At both ends of a welding robot's upper arm, a tube is screwed into a neck on the joint housing. That joint needs a cover that keeps splashes and grinding dust out (IP54) and hides the screws.

Measure from the housing's shoulder, which is 115.5 mm across. The neck is 106 mm in diameter and 18 mm long. Eight countersunk M5 screws lie in it 11 mm up, with their heads just below the surface. The tube is 89 mm in diameter from 20 mm onwards and runs on for more than 250 mm.

Nothing else seals this joint. Service staff must be able to reach the screws without taking the arm apart. The cover turns with both pieces, so it sees no sliding in use. We build 1,200 a year.

A stretched rubber cuff seals and holds itself, with no fastener of its own, and slides along the tube when the screws are needed. EPDM stands up to weather and ageing and can be moulded in one piece.

The bore follows both neighbours. Over the neck it is 1.3 to 1.8 mm undersize. It then narrows to 87.2 mm, which grips the 89 mm tube over the last 4 mm. Both lands stretch the rubber by only about 1 to 2%, so it can be pushed back by hand.

The cuff is 28 mm long, so it covers the neck's end and 8 mm of full-size tube. Outside it starts at 115 mm, nearly flush with the housing, and tapers to 91.5 mm at the tube, leaving a step of only about 2 mm for dust. The wall over the screw heads is about 5 mm.

The part in CadQuery (millimetres):

```python
"""Collar. A rubber cuff that grips neck and tube, and seals the screws between them."""

import cadquery as cq

SEAL_GRIP, COLLAR_GRIP = 1.5, 1.8  # undersize of rubber rings
NECK, NECK_LENGTH = 106, 18
ARM_D = 89
COLLAR_D, COLLAR_BAND, COLLAR_HIGH = 115, 17, 28

shoulder = (COLLAR_D / 2 - 0.5, COLLAR_BAND + 2)
corners = [
    (COLLAR_D / 2, 0),
    shoulder,
    ((ARM_D + 2.5) / 2, COLLAR_HIGH),
    ((ARM_D - COLLAR_GRIP) / 2, COLLAR_HIGH),
    ((ARM_D - COLLAR_GRIP) / 2, COLLAR_HIGH - 4),
    ((NECK - COLLAR_GRIP) / 2, NECK_LENGTH + 0.2),
    ((NECK - SEAL_GRIP + 0.2) / 2, 0),
]

half_section = (
    cq.Sketch()
    .polygon(corners + corners[:1])
    .vertices(cq.selectors.NearestToPointSelector((*shoulder, 0)))
    .fillet(3)
    .reset()
)

result = cq.Workplane("XZ").placeSketch(half_section).revolve(360, (0, 0, 0), (0, 1, 0))
```
